We need the front bar of the base frame for a bench-top laboratory press. It closes the frame and supports the front edge of the deck. Measure from its left end, front face and underside.

- The frame is 518 mm wide and 50 mm high, and stands 16 mm above the bench.
- Three bars, each 15 mm thick, run back from its rear face, 15 mm behind the front. Their centres are at 7.5, 273.5 and 510.5 mm. Each has a 6 mm pin standing out 9 mm, 31 mm above the underside.
- The 4 mm deck lies on top, with M3 countersunk holes at 62 and 222 mm (11 mm back) and at 504 mm (7.5 mm back). Its two front corners are cut off by 5 x 5 mm.

Someone lifting the station by this bar puts half its weight on it, 130 N. Spilt water and 70% ethanol may run down it. We build 40 stations a year.

This bar spans the full 518 mm and takes little load, so I saw it from 15 x 50 mm flat bar in 6061-T6 and anodise it. If it is lifted midway along the longest gap between the bars behind it, 130 N x 266 mm / 4 = 8,600 N mm. Over 6,250 mm³ that is 1.4 MPa.

The pins of the three bars enter 6 mm holes in the rear face. The holes are 10 mm deep, which gives each pin 1 mm of room at its end and leaves 5 mm of metal in front. The front face therefore stays unbroken.

Pins alone would let the bar slide off forwards. The deck holds it, through three M3 threads 7.5 mm deep in the top edge.

Both front corners are bevelled by 5 mm to follow the deck, which would otherwise leave two sharp corners standing out below it.

The model, in CadQuery:

```python
"""Front rim."""

import cadquery as cq

HALF, WING_X, CORNER = 126, -392, 5
FOOT_H = 16
RIM_H = 50
RIM_T = 15
RIM_X = HALF - RIM_T / 2
CORNER_DOWEL = 47  # height of the frame's joints
PITCH = 0.5
CORE = 2.5
MID_X, MID_Z = (WING_X + HALF) / 2, FOOT_H + RIM_H / 2

DECK_SCREWS = [(112, 7.5), (-170, 11), (-330, 11)]
RIM_JOINTS = [(CORNER_DOWEL, x) for x in (RIM_X, -RIM_X, WING_X + RIM_T / 2)]

# The bar is about its middle; these planes take positions in the base frame.
top = cq.Workplane("XY", origin=(-MID_X, -RIM_T / 2, RIM_H / 2))
back = cq.Workplane("ZX", origin=(-MID_X, RIM_T / 2, -MID_Z))

rim = cq.Workplane("XY").box(HALF - WING_X, RIM_T, RIM_H).edges("|Z and <Y").chamfer(CORNER)

# Blind M3 threads over their deeper core holes
rim = rim.copyWorkplane(top).pushPoints(DECK_SCREWS).hole(3, 7.5)
rim = rim.copyWorkplane(top).pushPoints(DECK_SCREWS).hole(CORE, 7.5 + 3 * PITCH)

# Dowel holes
rim = rim.copyWorkplane(back).pushPoints(RIM_JOINTS).hole(6, 10)

result = rim
```
